The iron core of a four-pole, 50 Hz cage motor's rotor is yours. It carries the magnetic flux and holds the cage, which is cast into it in pure aluminium.

- Stator: 60 mm bore, 75 mm long, 24 slots, teeth 3.8 mm wide. The air gap is 0.3 mm.
- Shaft: seat 20.03 mm in diameter, with a 23 mm shoulder at the core's front face. The core is heated to 250 °C and dropped on.
- Cage: an end ring on each face, 36 mm inside and 58.5 mm outside, joined by bars through the core.

It turns at about 1,380 rpm and gives 2.6 N m, twice that at starting, and should start without cogging. The motor is closed, so the core sees neither water nor oil. Quantity: 5,000 a year, one per motor.

Alternating flux would heat a solid core, so this one is a stack of 0.5 mm electrical sheet, 75 mm long to match the stator. The sheets are stamped from the discs left over from the stator's bore and interlocked. Grinding brings the outside to 59.4 mm, which sets the air gap, and the bore to 20 mm, 0.03 mm under the shaft.

There are 18 slots for the cage bars. They widen outward from about 2 to 4.5 mm, so the teeth between them stay about 4.8 mm wide. Together the teeth give 87 mm of iron, close to the stator's 24 x 3.8 = 91 mm. The slots lie between radii of 19 and 28.8 mm, within the end rings.

About 0.9 mm of steel closes each slot at the outside and keeps the molten aluminium in.

The stack is twisted by 15°, one stator slot, so no rotor tooth faces a stator slot along its whole length. That reduces cogging.

CAD program (build123d, mm):

```python
"""Rotor core."""

from functools import cache
from build123d import *

STACK_L = 75
STATOR_BORE = 60
AIR_GAP = 0.3
BARS, SKEW, BAR = 18, 15, [(19, 0.9, 0.7), (28.8, 2.6, 1.8)]
ROTOR_BORE = 20


def both_sides(half):
    return [*half, *[(u, -v, *r) for u, v, *r in reversed(half) if v]]


def outline(corners):
    """A face through (u, v) or (u, v, radius)."""
    points = [corner[:2] for corner in corners]
    clockwise = sum(a[0] * b[1] - a[1] * b[0] for a, b in zip(points, points[1:] + points[:1])) < 0
    with BuildSketch() as face:
        Polygon(*points[::-1 if clockwise else 1], align=None)
        for u, v, *radius in corners:
            if radius:
                fillet(face.vertices().sort_by_distance((u, v, 0))[0], *radius)
    return face.sketch


def oblong(u0, u1, v0, v1, *radius):
    return [(u0, v0, *radius), (u1, v0, *radius), (u1, v1, *radius), (u0, v1, *radius)]


def turned(profile):
    """A solid of revolution about z through (r, z) or (r, z, radius)."""
    with BuildPart() as solid:
        with BuildSketch(Plane.XZ):
            add(outline(profile))
        revolve(axis=Axis.Z)
    return solid.part


def tube(bore, outside, start, end):
    return turned(oblong(bore / 2, outside / 2, start, end))


@cache
def rotor_bars():
    bar = Solid.extrude_linear_with_rotation(outline(both_sides(BAR)).face(), (0, 0, 0), (0, 0, STACK_L), SKEW)
    return [Rot(Z=i * 360 / BARS) * bar for i in range(BARS)]


stock = 0

with BuildPart() as core:
    add(tube(ROTOR_BORE - 2 * stock, STATOR_BORE - 2 * (AIR_GAP - stock), 0, STACK_L))
    add(rotor_bars(), mode=Mode.SUBTRACT)

result = core.part
```
